A serving robot stands two lead-acid batteries side by side on its flat steel chassis, and each needs a seat that stops it sliding. The battery is 181 × 77 × 167 mm, weighs 6.5 kg and is held down by a strap that belongs to others. Measured from the battery's centre, the next seat's half of the space begins 43.5 mm to one side, a tie rod's face is 47 mm to the other, and a sensor bracket starts 96 mm behind. A deck hangs 190 mm above the chassis, with 8 mm screw heads under it; with the strap off, the battery must tip out under it. In a van the seat takes 1 g sideways, 64 N. The room is dry, but a battery may weep acid. 400 are needed a year.

The seat has to locate the battery in both directions and still let it out under a low deck. One blank of 2 mm S235, laser cut and folded up on four sides, does this without tooling and can be welded to the chassis.

Outside it measures 190 × 86 mm, which leaves 2.5 mm round the battery. That is more than the 2 mm inside radius of the bends, so the case sits flat on the floor.

The lips are 11 mm high overall, 9 mm above the floor. With the battery on the 2 mm floor, 190 − 8 − 2 − 167 = 13 mm remain under the screw heads, enough to lift one end over a lip. On the short end, 64 N at the lip's top gives 64 × 9 / 47 = 12 MPa.

The lips stop 8 mm short of each corner, so the four bends don't meet and no corner needs welding. Powder coat protects the steel.

The model, in build123d:

```python
"""Battery tray."""

from build123d import *

THIN = 2
BATTERY = (181, 77, 167)
BATTERY_LIP = 11


def bent(points, thickness, width, plane):
    """A strip bent along the points of its outer face, with an inside radius of one thickness; the metal lies to their left."""
    with BuildPart() as strip:
        with BuildSketch(plane):
            with BuildLine():
                FilletPolyline(*points, radius=2 * thickness)
                ways = [(Vector(b) - Vector(a)).normalized() for a, b in zip(points, points[1:])]
                left = [Vector(-w.Y, w.X) * thickness for w in ways]
                inner = [Vector(p) + shift for p, shift in zip(points, [left[0], *(a + b for a, b in zip(left, left[1:])), left[-1]])]
                FilletPolyline(*inner, radius=thickness)
                Line(points[0], inner[0])
                Line(points[-1], inner[-1])
            make_face()
        extrude(amount=width / 2, both=True)
    return strip.part


BATTERY_TRAY, CORNER_RELIEF = [size / 2 + 2.5 + THIN for size in BATTERY[:2]], 8

x, y = BATTERY_TRAY
with BuildPart() as tray:
    add(bent([(-x, BATTERY_LIP), (-x, 0), (x, 0), (x, BATTERY_LIP)], THIN, 2 * (y - CORNER_RELIEF), Plane.XZ))
    add(bent([(-y, BATTERY_LIP), (-y, 0), (y, 0), (y, BATTERY_LIP)], THIN, 2 * (x - CORNER_RELIEF), Plane.YZ))

result = tray.part
```
